Background: a small circuit card, 48 x 28 x 1.6 mm, stands upright on a power converter's main board. One part must both connect it and hold it up.

- 17 connections for signals and low-power supplies.
- Main board 1.6 mm thick, with a row of 0.85 mm holes at 2 mm pitch. Take the row's middle on the board's top as datum.
- The card's near face is parallel to the row, 2 mm to one side, and its lower edge rests on the board. Its own 0.85 mm holes face the row, 3 mm above the board.
- An insulating film lies 2.7 mm under the main board; nothing may touch it.
- Both joints are soldered; the surroundings reach about 85 °C, and materials must be flame-retardant.
- One per converter, 30,000 a year.

This is a standard shape, a single-row right-angle pin header at 2 mm pitch, so I buy it: brass pins in glass-filled PBT V0, which stands the soldering.

The body is 34 mm long, 4 mm wide and 4 mm high, centred on the row. Its flank therefore lies against the card's face over the whole 34 mm and steadies the card, so the solder joints do not do that alone.

The pins are 0.6 mm across, which leaves 0.25 mm in the holes for easy entry and for solder. Both ends are cropped to 2.8 mm. That passes a 1.6 mm board and stands out 1.2 mm, enough for a fillet, and leaves 1.5 mm above the film.

CAD program (CadQuery, mm):

```python
"""Primary header."""

import cadquery as cq

T = 1
BOARD_T = 1.6
LEAD_L = BOARD_T + 1.2
CARD_PIN_Z = 3
CARD_OFFSET = 2
CARD_PITCH = 2
PIN_COUNT = 17
PIN_D = 0.6

header = cq.Workplane("XY").box(
    2 * CARD_OFFSET, PIN_COUNT * CARD_PITCH, CARD_PIN_Z + T, centered=(True, True, False)
)
card_pins = (
    cq.Workplane("YZ", origin=(CARD_OFFSET, 0, CARD_PIN_Z))
    .rarray(CARD_PITCH, 1, PIN_COUNT, 1)
    .circle(PIN_D / 2)
    .extrude(LEAD_L)
)
leads = (
    cq.Workplane("XY")
    .rarray(1, CARD_PITCH, 1, PIN_COUNT)
    .circle(PIN_D / 2)
    .extrude(-LEAD_L)
)

result = header.union(card_pins).union(leads)
```
